A cooled camera looks straight down through a lens in a plate imager. This part joins the camera to the lens mount and lets it be focused.
- Datum: the camera's underside, on the optical axis, at nominal focus. Distances run down.
- Camera: 2.6 kg, 165 mm tall, four M4 threads 10 mm deep on a 73 mm circle.
- Lens: a 50 mm barrel begins at 7 mm, and its 80 mm flange at 68 mm.
- Lens clamp: a fixed 62 mm bore from 36.7 mm down to the lens flange. Three set screws in it, at 46.7 mm, lock the focus.
- Focus ring: 10 mm high, internal thread M64 x 1, resting on the clamp. Turning it must move the camera 2.5 mm up or down.
- Stray light must not reach the camera.
- The instrument may stand on a 10 degree tilt.
- 200 a year.

One turned piece does three jobs: flange for the camera, thread for the focus ring, and sleeve to guide both in the clamp.

The sleeve is 61.94 mm in a 62 mm bore. It is 60 mm long, so 23.3 mm lies in the clamp and shuts out light. It ends 8 mm above the lens flange, which leaves room to lower the camera 2.5 mm. The 53 mm bore clears the lens barrel by 1.5 mm all round.

The M64 x 1 thread runs from 11 to 34 mm below the camera. With the camera 2.5 mm up, 4.8 mm of it is still engaged. Below it the sleeve is plain, so the set screws do not mark the thread. A 3 mm groove above it lets the threading tool run out.

On a 10 degree tilt the camera bends the sleeve with about 4.4 N x 119 mm, only 0.05 MPa. Fits set the wall, not strength. Sleeve, thread and bore are cut from 6061 in one chucking, to share an axis.

The part in OpenSCAD (millimetres):

```openscad
// Camera adaptor.

$fn = 192;

CLEARANCE = 4.5;  // M4
eps = 0.01;

SLEEVE = 62;
ADAPTOR_D = 84;
ADAPTOR_FLANGE = 8;
ADAPTOR_H = 60;
ADAPTOR_BORE = 53;
FOCUS_THREAD = 64;
FOCUS_RUN = [-34, -11];
CAMERA_SCREWS = [for (k = [0:3]) 45 + 90 * k];
CAMERA_SCREW_R = 36.5;
CHAMFER = 0.5;

// A cylinder along z, with its lower edge chamfered by c.
module rod(d, start, end, c = 0) {
    low = min(start, end);
    high = max(start, end);
    if (c > 0)
        rotate_extrude()
            polygon([
                [0, low], [d / 2 - c, low], [d / 2, low + c],
                [d / 2, high], [0, high]
            ]);
    else
        translate([0, 0, low])
            cylinder(d = d, h = high - low);
}

// Clearance holes under screw heads.
module clear(places, grip) {
    for (a = places)
        rotate([0, 0, a])
            translate([CAMERA_SCREW_R, 0, 0])
                rod(CLEARANCE, eps, -grip - eps);
}

difference() {
    union() {
        rod(FOCUS_THREAD, FOCUS_RUN[0], FOCUS_RUN[1], CHAMFER);
        rod(ADAPTOR_D, 0, -ADAPTOR_FLANGE);
        rod(SLEEVE - 0.06, 0, -ADAPTOR_H, CHAMFER);
    }
    rod(ADAPTOR_BORE, eps, -ADAPTOR_H - eps);
    clear(CAMERA_SCREWS, ADAPTOR_FLANGE);
}
```
